A 100 A, 600 V switch has three copper blades that must open and close together. This part carries and turns them. Datum: its axis, x = 0 at the middle pole, contacts closed.
- Blades at x = -48, 0 and 48: 3.2 mm thick, 20 mm wide, from 10 mm behind the axis to 62 mm in front, with a 5 mm hole at 22.5 mm. The lower edge, which enters the contacts first, is bevelled at 20° on both faces, down to 1.2 mm.
- Fixed clips, 22 mm wide, hold the blades at the axis and reach 10 mm forward.
- Bearings: 20.3 mm bores in walls at x = ±24 and ±72, split along the axis. The walls are 4 mm thick just below it and 2.5 mm just above; 1° of draft on each face makes the lower ones 4.5 mm thick at 15 mm below.
- Travel 50°. Closing ends on pads 14.6 mm below the axis, 22.5 mm forward.
- Drive: steel arm 3 mm thick with a 14.1 mm square hole, inner face at x = -98, held by a 4.2 mm tapping screw. With welded contacts it brings 550 N x 27 mm = 15 N m.
- An interlock fork, 13 mm wide, at x = 91 to 94, is moved from 18 mm below the axis.
- Blades insulated from each other and from both levers.
- 2,000 a year, indoors.

Live blades and two steel levers meet on this one shaft, so the shaft itself has to insulate. It is BMC, compression moulded over the three blades, which also fixes their angles to each other.

Each blade passes through a bridge that lies 17 to 28 mm from the axis. The clip reaches 10 mm, so more than 6 mm stays free. The compound fills the blade's hole and keys it. Under the bridge the hollow is 27 mm wide, 2.5 mm more than the clip on each side. The bridge's flank meets the stop pad.

Rims 30 mm across flank each pole. They run close to the lower bearing walls and so locate the rotor sideways: the gap is 0.4 mm at the axis, but the walls' draft leaves only 0.4 - 15 x tan 1° = 0.14 mm at the rims' lower edge. A trial fit of the first mouldings must show that they don't bind there. The journals are 20 mm thick. If the contacts weld, the arm's 14 mm square sees 15,000 / (0.208 x 14³) = 26 MPa in shear, which needs testing.

The square for the arm is 14 mm wide but only 2.8 mm long, so the screw clamps the 3 mm arm and not the square's end. At the other end a 12 mm eccentric pin works the fork with 1 mm of play.

The model, in build123d:

```python
"""Rotor, contacts closed. Axis along x, blades along z: forward is +z, below the axis is +y. The bearing walls stand in the grooves beside its rims."""

from math import cos, radians, sin
from build123d import *

def polar(r, angle, about=(0, 0)):
    return about[0] + r * cos(radians(angle)), about[1] + r * sin(radians(angle))


LEVER_T = 3
BAR_W = 20
BLADE_T = 3.2
PLAY = 0.2
DRAFT = 1
PITCH = 48
POLES = (-PITCH, 0, PITCH)
WALL = 4
JAW_AT = 52
EAR_X = 82
PILOT_D = 3.5
PILOT_L = 14
CLIP_W = 22
BEVEL_EDGE = 1.2
BEVEL_ANGLE = 20
JOURNAL_D, RIM_D, BRIDGE_IN, BRIDGE_OUT, SQUARE = 20, 30, 17, 28, 14
BRIDGE_AT = (BRIDGE_IN + BRIDGE_OUT) / 2
ARM_X = -98
ECCENTRIC_R = 18
ECCENTRIC_D = 12
LEVER_X = 94
LEFT = Rot(0, -90, 0)
CUT = Mode.SUBTRACT


def outline(points, r=0, mode=Mode.ADD):
    with BuildSketch() as shape:
        Polygon(*points, align=None)
        if r:
            fillet(shape.vertices(), r)
    add(shape.sketch, mode=mode)


def patch(x0, y0, x1, y1, r=0, mode=Mode.ADD):
    outline([(x0, y0), (x1, y0), (x1, y1), (x0, y1)], r, mode)


def circles(d, points, mode=Mode.ADD):
    with Locations(*points):
        Circle(d / 2, mode=mode)


def rotor_hollows():
    """Under each bridge is room for the clip in which the blade's heel turns."""
    with BuildPart() as p:
        with BuildSketch():
            with Locations(*[(x, 0) for x in POLES]):
                Rectangle(CLIP_W + 5, RIM_D + 6)
        extrude(amount=BRIDGE_IN, taper=DRAFT)
    return p.part


def rotor_disc(x, d, width, y=0):
    """A rim with draft on both faces."""
    r, w = d / 2 + 1, width / 2
    with BuildPart() as p:
        with BuildSketch(Plane.XZ):
            outline([(x - w, 0), (x - w + 0.5, -r), (x + w - 0.5, -r), (x + w, 0), (x + w - 0.5, r), (x - w + 0.5, r)])
        extrude(amount=r + y, both=True)
        with BuildSketch(Plane.YZ.offset(x)):
            if y:  # drawn out to a crank web
                SlotCenterPoint((y / 2, 0), (y, 0), d)
            else:
                Circle(d / 2)
        extrude(amount=w, both=True, mode=Mode.INTERSECT)
    return p.part


def make_contact_blade(bevelled=True):
    w, m = BAR_W / 2, BLADE_T / 2
    with BuildPart() as p:
        with BuildSketch(Plane.YZ):
            patch(-w, -w, w, JAW_AT + w, 5)
            circles(5, [(0, BRIDGE_AT)], CUT)  # keys it in the moulding
        extrude(amount=m, both=True)
        if bevelled:  # the entering edge, on both faces
            with BuildSketch():
                outline([(BEVEL_EDGE / 2, w), polar(w, BEVEL_ANGLE - 90, (BEVEL_EDGE / 2, w)), (w, w)])
                mirror(about=Plane.YZ)
            extrude(amount=JAW_AT + w, both=True, mode=CUT)
    return p.part


finished = True

outer, inner = (PITCH - WALL) / 2 - 2 * PLAY, (CLIP_W + 5) / 2
rims = [x + s * (outer + inner) / 2 for x in POLES for s in (-1, 1)]
ends = [ARM_X, *rims, EAR_X - 1]
with BuildPart() as p:
    for x in rims:
        add(rotor_disc(x, RIM_D, outer - inner))
    split(bisect_by=Plane.XY, keep=Keep.BOTTOM)
    with BuildSketch():
        with Locations(*[(x, 0) for x in POLES]):
            Rectangle(2 * outer, RIM_D)
    extrude(amount=BRIDGE_OUT, taper=DRAFT)
    add(rotor_hollows(), mode=CUT)
    for start, end in zip(ends[::2], ends[1::2]):
        with BuildSketch(Plane.YZ.offset(start)):
            Circle(JOURNAL_D / 2)
        extrude(amount=end - start)
    add(rotor_disc(ends[-1], JOURNAL_D + 2, 10, ECCENTRIC_R - 4))
    with BuildSketch(Plane.YZ.offset(ends[-1])):
        circles(ECCENTRIC_D, [(ECCENTRIC_R, 0)])
    extrude(amount=LEVER_X + 1 - ends[-1])
    with BuildSketch(Plane.YZ.offset(ARM_X)):
        Rectangle(SQUARE, SQUARE, rotation=45)
    extrude(amount=PLAY - LEVER_T)
    with BuildSketch(Plane.XZ):  # draft on both ends
        left, right = ARM_X - LEVER_T + PLAY, LEVER_X + 1
        outline([(left, 0), (left + 0.5, -RIM_D), (right - 0.5, -RIM_D), (right, 0), (right - 0.5, RIM_D), (left + 0.5, RIM_D)])
    extrude(amount=RIM_D, both=True, mode=Mode.INTERSECT)
    if finished:
        with Locations(Pos(ARM_X - LEVER_T + PLAY, 0, 0) * LEFT):
            Hole(PILOT_D / 2, PILOT_L)
        with Locations(*[(x, 0, 0) for x in POLES]):
            add(make_contact_blade(), mode=CUT)

result = p.part
```
